A horizontal air hoist hangs under the tip of a lifting arm. This part joins the hoist to the hanger, and lets a fitter set which way the hoist points.

- Above: two plates, 12 mm apart, with an M8 bolt across them. The plates end 12.8 mm below the bolt's axis.
- Below: the hoist's top face, 105 mm under the bolt's axis, with an M16 thread 19 mm deep.
- The hoist's heading is set once, at any angle, and must then stay locked. An M16 nut 8 mm high is available.
- Load: 667 N in all. Of this the rope pulls 530 N along a line 15 mm beside the hoist's M16 axis.
- The arm is drawn round by the rope, which can pull up to 30 degrees to any side where it leaves the hoist, 191 mm under the hoist's top face.
- Indoors, with swinging and knocks.
- Yearly need: 120.

The direct pull is slight, but the rope bends the rod. When it hangs plumb, its offset gives 530 N x 15 mm = 8 N m, which is 33 MPa on the M16 thread's core. The side pull is far harder on it. At 30 degrees it is 265 N, acting 209 mm under the thread's upper end: 55 N m, to which the offset adds 7 N m. These 62 N m put 255 MPa on the core. Plain C45 bar of this size yields at about 305 MPa, which leaves too little for knocks, so the bar must be bought quenched and tempered, with a yield point of 430 MPa. The M16 size that the hoist already has can then run the whole length of the shank.

The head is 24 mm in diameter, milled to two flats 12 mm apart and drilled 8.5 mm for the bolt. The flats run 15 mm below the hole, so the full round begins 2.2 mm under the plates' ends. A short cone leads down to 16 mm.

From the hole to the tip it measures 123 mm, which puts 18 mm of thread in the hoist and leaves 1 mm at the bottom. The thread is 36 mm long. That covers the engagement and the nut, with 10 mm over for setting the heading.

It is turned and threaded against the tailstock, then milled and drilled, and zinc plated.

The model, in FreeCAD:

```python
"""Hoist stud. An eye rod: the hoist is turned on its M16 thread, and locked by a nut."""

import FreeCAD as App
import Part
from FreeCAD import Vector

HOIST_DROP = 280
HANGER_GAP = 12
HANGER_TOP_Z = -57
HANGER_PITCH = 56
HANGER_HOLE_D = 8.5
STUD_HEAD_D = 24
STUD_HEAD_L = 30
STUD_ENGAGED = 18
BLOCK_TOP = 62


def half_section(*corners):
    """Half the section of a round piece: corners (diameter, z), or (diameter, z, chamfer)."""
    points, outline = [Vector(c[0] / 2, 0, c[1]) for c in corners], []
    for k, corner in enumerate(corners):
        if len(corner) > 2:
            for n in (k - 1, k + 1):
                way = (points[n % len(points)] - points[k]).normalize()
                outline.append(points[k] + way * corner[2])
        else:
            outline.append(points[k])
    return Part.Face(Part.makePolygon(outline + outline[:1]))


def brick(x, y, z):
    size = [abs(b - a) for a, b in (x, y, z)]
    return Part.makeBox(*size, Vector(min(x), min(y), min(z)))


BACK = Vector(0, 1, 0)
SIDES = (-1, 1)
STUD_L = HOIST_DROP + HANGER_TOP_Z - HANGER_PITCH - BLOCK_TOP + STUD_ENGAGED

half = STUD_HEAD_L / 2
section = half_section((0, -STUD_L), (16, -STUD_L, 1.2), (16, -half - 8), (STUD_HEAD_D, -half - 4), (STUD_HEAD_D, half, 2), (0, half))
stud = section.revolve(Vector(0, 0, 0), Vector(0, 0, 1), 360)
for side in SIDES:
    stud = stud.cut(brick((-STUD_HEAD_D, STUD_HEAD_D), (side * HANGER_GAP / 2, side * STUD_HEAD_D), (-half, half)))
stud = stud.cut(Part.makeCylinder(HANGER_HOLE_D / 2, 2 * STUD_HEAD_D, Vector(0, -STUD_HEAD_D, 0), BACK))

result = stud.removeSplitter()
Part.show(result)
```
